- Tub of a slide-in battery pack that forms the rear belly of a quadcopter.
- Datum: middle of the pack's front face, at the rim; lengths rearward, depths down (mm).
- Lid: 0.8 thick, sinks in flush with the rim and is welded on. It carries the rails and latch, and a tongue that fills the notch over the connector and holds it down.
- Cell: 25 wide, 6.5 thick, 42 long with its circuit. The last 5.5, its sealed edge and circuit, lie 1.9 above its underside. Foam strips, 1 thick, at both ends and on top, are squeezed to 0.7.
- Leads: two, 1.2 thick, run from the cell's rear end to the front, one along each side.
- Connector: 6.4 x 3.4 with both lower corners cut by 1; axis 5.1 deep. It stands out in front; a flange 1.1 thick behind the wall and tabs reach 3.5 in. It must take the plugging force.
- Room: 32 wide between folded legs; floor 13.5 down, with at least 4 left free; tail at 55.
- 300,000 yearly.

Every tenth of a millimetre here is taken from the cell or from ground clearance. I mould the tub in PP, which fills a 0.75 mm wall over this length, is tough and can be welded to a PP lid.

The depth is a plain sum: 0.75 floor + 6.5 cell + 0.7 foam + 0.8 lid = 8.75 mm, which leaves 4.75 mm to the floor. At 29 mm wide, it has 1.25 mm beside the cell at the rim for each lead.

Two bulkheads stand 43.4 mm apart, the cell's 42 plus two squeezed strips. They keep the cell off the connector and give the lid a seat at the right depth. The front one has low shoulders, over which the leads pass.

The connector drops into a notch with the same cut corners, so it fits only the right way up. Two ribs behind its flange take the plugging force to the bulkhead. The rear slopes up toward the tail. All of it opens upward, so the mould needs no slides.

The model, in CadQuery:

```python
"""Battery case. Y runs rearward and Z up from the ground; the brief's datum lies at (0, -19, 13.5)."""

import math
import cadquery as cq

WALL = 0.9  # of the quadcopter's body, not of this case
DRAFT = 1.0
SEAM = 13.7  # underside of the quadcopter's body, just above the pack
BELLY = 5.1
KEEL_W = 29
KEEL_REAR = -19.2
KEEL_R = 1.8
PACK_FRONT, PACK_REAR, PACK_UNDER, PACK_TOP = KEEL_REAR + 0.2, 35.5, 4.75, SEAM - 0.2
PACK_SLOPE_Y, PACK_SLOPE_Z, PACK_CORNER = 27, 9, 4.5
PACK_T, LID_T = 0.75, 0.8
CELL_W = 25
CELL_L = 40
CELL_BOARD_OUT = 2
CELL_Y = -13.5
CELL_PAD_W = 22
CELL_ROOM = 0.7
BULKHEADS_Y = (CELL_Y - CELL_ROOM - PACK_T / 2, CELL_Y + CELL_L + CELL_BOARD_OUT + CELL_ROOM + PACK_T / 2)
POWER_W, POWER_H, POWER_KEY, POWER_SHROUD, POWER_PLAY = 6.4, 3.4, 1, 0.7, 0.1
POWER_FLANGE = 1.1
POWER_Z = BELLY + WALL + POWER_SHROUD + POWER_H / 2
POWER_RIB_TOP = 8.4


def tan(degrees):
    return math.tan(math.radians(degrees))


def rib(x, y, length, thickness, foot, top):
    """Stands about (x, y), its length in X and its thickness in Y, with its draft."""
    spread = 2 * (top - foot) * tan(DRAFT * 0.6)
    return (
        cq.Workplane("XY", origin=(x, y, foot))
        .rect(length + spread, thickness + spread)
        .extrude(top - foot, taper=DRAFT * 0.6)
    )


def power_notch(y, grow, top):
    """Half of the connector drops down this notch in a wall at y, and seats only the right way up."""
    half, low, key = POWER_W / 2 + grow + POWER_PLAY, POWER_Z - POWER_H / 2 - grow, POWER_KEY + grow * 0.58
    side = [(half - key, low), (half, low + key), (half + (top - low) * tan(DRAFT * 0.6), top)]
    return (
        cq.Workplane("XZ", origin=(0, y, 0))
        .polyline(side + [(-x, z) for x, z in side[::-1]])
        .close()
        .extrude(WALL / 2 + 0.2, both=True)
    )


def pack_block(wall=0):
    """The battery case's outside, or the room in it."""
    plan = (
        cq.Sketch()
        .rect(KEEL_W - 2 * wall, PACK_REAR - PACK_FRONT - 2 * wall)
        .vertices(">Y")
        .fillet(PACK_CORNER - wall)
    )
    block = (
        cq.Workplane("XY", origin=(0, (PACK_FRONT + PACK_REAR) / 2, PACK_TOP))
        .placeSketch(plan)
        .extrude(PACK_UNDER - PACK_TOP - 1, taper=DRAFT * 0.7)
    )
    rise = (PACK_SLOPE_Z - PACK_UNDER) / (PACK_REAR - PACK_SLOPE_Y)
    bend = (PACK_SLOPE_Y - wall / 4, PACK_UNDER + wall)
    side = (
        cq.Workplane("YZ", origin=(-KEEL_W, 0, 0))
        .polyline([
            (PACK_FRONT - 1, PACK_UNDER + wall),
            bend,
            (PACK_REAR + 1, PACK_SLOPE_Z + rise + wall * 1.12),
            (PACK_REAR + 1, SEAM),
            (PACK_FRONT - 1, SEAM),
        ])
        .close()
        .extrude(2 * KEEL_W)
        .edges(cq.selectors.NearestToPointSelector((0, *bend)))
        .fillet(6 - wall)
    )
    return (
        block.intersect(side)
        .edges()
        .filter(lambda e: e.BoundingBox().zmax < PACK_SLOPE_Z + wall + 0.3 and e.Center().y > PACK_FRONT + 3
                and (abs(e.Center().x) > 1 or e.Center().y > PACK_REAR - 3))
        .fillet(KEEL_R - wall)
    )


def socket_notch():
    return power_notch(PACK_FRONT + PACK_T / 2, 0, PACK_TOP)


def make_battery_case():
    """A bulkhead at each end of the cell backs a foam strip and seats the lid; the leads pass over the front one's shoulders."""
    seat, front, flange = PACK_TOP - LID_T, BULKHEADS_Y[0], PACK_FRONT + PACK_T + POWER_FLANGE + 0.2
    inside = (
        rib(0, front, CELL_PAD_W - 1, PACK_T, PACK_UNDER, seat)
        .union(rib(0, front, KEEL_W, PACK_T + 0.05, PACK_UNDER, seat - 2.4))
        .union(rib(0, BULKHEADS_Y[1], KEEL_W, PACK_T, PACK_UNDER, seat))
    )
    for side in (1, -1):
        inside = inside.union(
            rib(side * (POWER_W + POWER_FLANGE) / 2, (flange + front) / 2, PACK_T, front - flange, PACK_UNDER, POWER_RIB_TOP)
        ).union(
            rib(side * CELL_W / 3, (PACK_FRONT + front) / 2, PACK_T, front - PACK_FRONT, PACK_UNDER, POWER_RIB_TOP + 1)
        )
    inside = inside.intersect(pack_block(PACK_T / 2))
    return pack_block().cut(pack_block(PACK_T)).union(inside).cut(socket_notch())


result = make_battery_case()
```
